A cart is towed by two upright steel pins, 1,750 mm apart. One takes all the thrust. This bush guides the other, which only keeps the cart in line.

- Pin: 20 mm across. It stays at one height, and the bush slides on it by up to 25 mm up and 42 mm down, unlubricated, in dust and rain.
- Sideways load: 1 kN.
- Lengthwise, the pin may stand up to 2.5 mm off either way and must not be pushed.
- The pin may lean by up to 4°.
- Seat: a 30 mm hole through a 14 mm aluminium tongue, entered from above.
- An M5 screw comes in from the side, square to the road, at half the seat's length. Its tip reaches 3 mm into the seat.
- At full rise, a 28 mm washer on the pin lands on top of the part.
- Ten a year.

Dry sliding on steel in the wet suits acetal, which needs no grease and hardly swells. The bush is turned from bar, 30.08 mm across for a light press fit, with a 36 x 2 mm flange on top. The flange takes the washer's knock and passes it to the tongue.

The bore is 20.6 mm wide across the road but milled out to 25.6 mm along it. The pin thus has 2.8 mm of freedom each way lengthwise and only 0.3 mm sideways.

A long bore would jam a leaning pin. The lower 10 mm is therefore relieved to 22.5 mm, which leaves a land about 5.5 mm high, or 6 mm at the slot's ends. The press fit closes the bore by about 0.08 mm, and the 0.52 mm of play that is left over that height is enough for 4°; a 20.4 mm bore would keep only 0.32 mm, which allows 3°. The relief is milled as a slot too, 22.5 x 27.5 mm. A round one would miss the slot's ends, and a pin that stands 2.5 mm off lengthwise could then lean sideways by less than 2°. The longer relief allows 4° all along the slot, and leaves 1.3 mm of wall at its ends, backed by the tongue. The slot's straight sides meet the pin along a line, so 1 kN will press a small flat into them; wear there is to be tested.

A 5.1 mm cross hole takes the screw's tip, so the bush can neither creep out nor turn its slot away. It lies in the thick side wall, not at the slot's thin ends.

The model, in FreeCAD:

```python
"""Slotted bush."""

import FreeCAD as App
import Part
from FreeCAD import Vector

RIGHT = Vector(1, 0, 0)
LEAD_IN = 0.5
TOW_TONGUE = 14
PIN_D = 20
PIN_PLAY = 0.6
BUSH_D, BUSH_FLANGE, BUSH_SLOT, BUSH_KEY_D = 30, (36, 2), 5, 5.1
BUSH_RELIEF = (22.5, 10)  # leaves a short land, in which the pin can rock 4 degrees all along the slot, once the bush is pressed in


def slot(separation, width, z, height):
    """An upright slot along Y, with its end centres the separation apart."""
    r, y = width / 2, separation / 2
    a, b = Vector(r, -y, z), Vector(r, y, z)
    c, d = Vector(-r, y, z), Vector(-r, -y, z)
    outline = Part.Wire([
        Part.LineSegment(a, b).toShape(),
        Part.Arc(b, Vector(0, y + r, z), c).toShape(),
        Part.LineSegment(c, d).toShape(),
        Part.Arc(d, Vector(0, -y - r, z), a).toShape(),
    ])
    return Part.Face(outline).extrude(Vector(0, 0, height))


BUSH_FIT_D, BUSH_BORE = BUSH_D + 0.08, PIN_D + PIN_PLAY


def make_tow_bush():  # a screw's tip stands in its wall, so that it neither creeps out nor turns
    """The bush before its slot, which takes in the whole bore."""
    flange_d, flange_t = BUSH_FLANGE
    tip = Part.makeCone(BUSH_FIT_D / 2 - LEAD_IN, BUSH_FIT_D / 2, LEAD_IN, Vector(0, 0, -TOW_TONGUE))
    body = Part.makeCylinder(BUSH_FIT_D / 2, TOW_TONGUE - LEAD_IN, Vector(0, 0, LEAD_IN - TOW_TONGUE))
    flange = Part.makeCylinder(flange_d / 2, flange_t)
    bush = body.multiFuse([tip, flange]).removeSplitter()
    key = Part.makeCylinder(BUSH_KEY_D / 2, BUSH_D, Vector(0, 0, -TOW_TONGUE / 2), RIGHT)
    return bush.cut(key)


bush = make_tow_bush()
# the relief, which reaches past the slot's ends
bush = bush.cut(slot(BUSH_SLOT, BUSH_RELIEF[0], -TOW_TONGUE, BUSH_RELIEF[1]))
bush = bush.cut(slot(BUSH_SLOT, BUSH_BORE, -TOW_TONGUE, 2 * TOW_TONGUE))
# the pin's lead-in, whose cone starts inside the open slot
bush = bush.cut(Part.makeCone(BUSH_BORE / 2 - LEAD_IN, BUSH_BORE / 2 + LEAD_IN, 2 * LEAD_IN,
                              Vector(0, 0, BUSH_FLANGE[1] - 2 * LEAD_IN)))

result = bush.removeSplitter()
Part.show(result)
```
